With this part the wearer frees the ankle of a trial prosthetic leg, by lifting it a quarter turn from pointing at the heel to pointing up. It sits on the end of a shaft, 7.7 mm in diameter with a flat 2.9 mm from the axis that faces up while the ankle is locked, 0.6 mm off the foot's outer face, with 1.8 mm of shaft to sit on and an M3 screw and washer to hold it. Seen from the shaft's axis, a sprung button of 7.8 mm diameter, 15 mm toward the heel, must lock it in the lowered place and stay pressed in while it is raised; two 4 mm stop pins stand 6 mm toward the toe and 15 mm down, and 10 mm toward the toe and 6 mm down. It may be knocked and gets dusty; the need is ten a year.

Everything here lies in one plane, so the part can be a flat plate. It is laser-cut from 2 mm stainless 304, which stands 0.2 mm past the shaft's end so that the washer clamps it, bears knocks and needs no coating. Tumbling takes off the sharp edges.

A D-shaped hole, 0.1 mm clear of the shaft's flat, drives the shaft. The arm is 8 mm wide and reaches 30 mm from the axis, so a finger can get under its end. At 15 mm it widens to a disc of 8 mm radius round the button's 8.2 mm hole, which leaves 3.9 mm of metal.

An 8 mm wide bar crosses the hub. Its long lower end rests on the first pin when locked; its short upper end meets the second after 90°. So the pins, not the button, end the movement.

Between the arm and the lower end the plate is filled to a radius of 17 mm. As the lever rises, this quadrant slides over the button and keeps it down.

The model, in FreeCAD:

```python
"""Lock lever."""

import FreeCAD as App
import Part
from FreeCAD import Vector

LATCH_NECK_D = 8
LATCH_KEY_Y = 2.9
LEVER_T = 2
LEVER_HUB_R = 8
LEVER_W = 8
LEVER_L = 26
LEVER_TAB = 10
CATCH_R = 15
CATCH_D = 8
CATCH_PLAY = 0.2

# this quadrant keeps the button down while the lever is open
quadrant = Part.makeCylinder(CATCH_R + LEVER_W / 4, LEVER_T).common(
    Part.makeBox(LEVER_L, LEVER_L, LEVER_T, Vector(-LEVER_L, -LEVER_L, 0))
)

hub = Part.makeCylinder(LEVER_HUB_R, LEVER_T)
hub.rotate(Vector(0, 0, 0), Vector(0, 0, 1), 90)  # puts the seam inside the tab
catch_hub = Part.makeCylinder(LEVER_HUB_R, LEVER_T, Vector(-CATCH_R, 0, 0))

arm = Part.makeBox(LEVER_L, LEVER_W, LEVER_T, Vector(-LEVER_L, -LEVER_W / 2, 0))
arm_end = Part.makeCylinder(LEVER_W / 2, LEVER_T, Vector(-LEVER_L, 0, 0))

# its ends meet the stop pins
tab = Part.makeBox(LEVER_W, LEVER_TAB + CATCH_R, LEVER_T, Vector(-LEVER_W / 2, -CATCH_R, 0))
tab_ends = [Part.makeCylinder(LEVER_W / 2, LEVER_T, Vector(0, y, 0)) for y in (-CATCH_R, LEVER_TAB)]

lever = quadrant.multiFuse([hub, catch_hub, arm, arm_end, tab] + tab_ends).removeSplitter()

catch_hole = Part.makeCylinder((CATCH_D + CATCH_PLAY) / 2, LEVER_T, Vector(-CATCH_R, 0, 0))
neck_hole = Part.makeCylinder(LATCH_NECK_D / 2 - 0.05, LEVER_T).common(
    Part.makeBox(
        2 * LEVER_HUB_R,
        LEVER_HUB_R + LATCH_KEY_Y + 0.1,
        LEVER_T,
        Vector(-LEVER_HUB_R, -LEVER_HUB_R, 0),
    )
)
lever = lever.cut(catch_hole).cut(neck_hole).removeSplitter()

result = lever
Part.show(result)
```
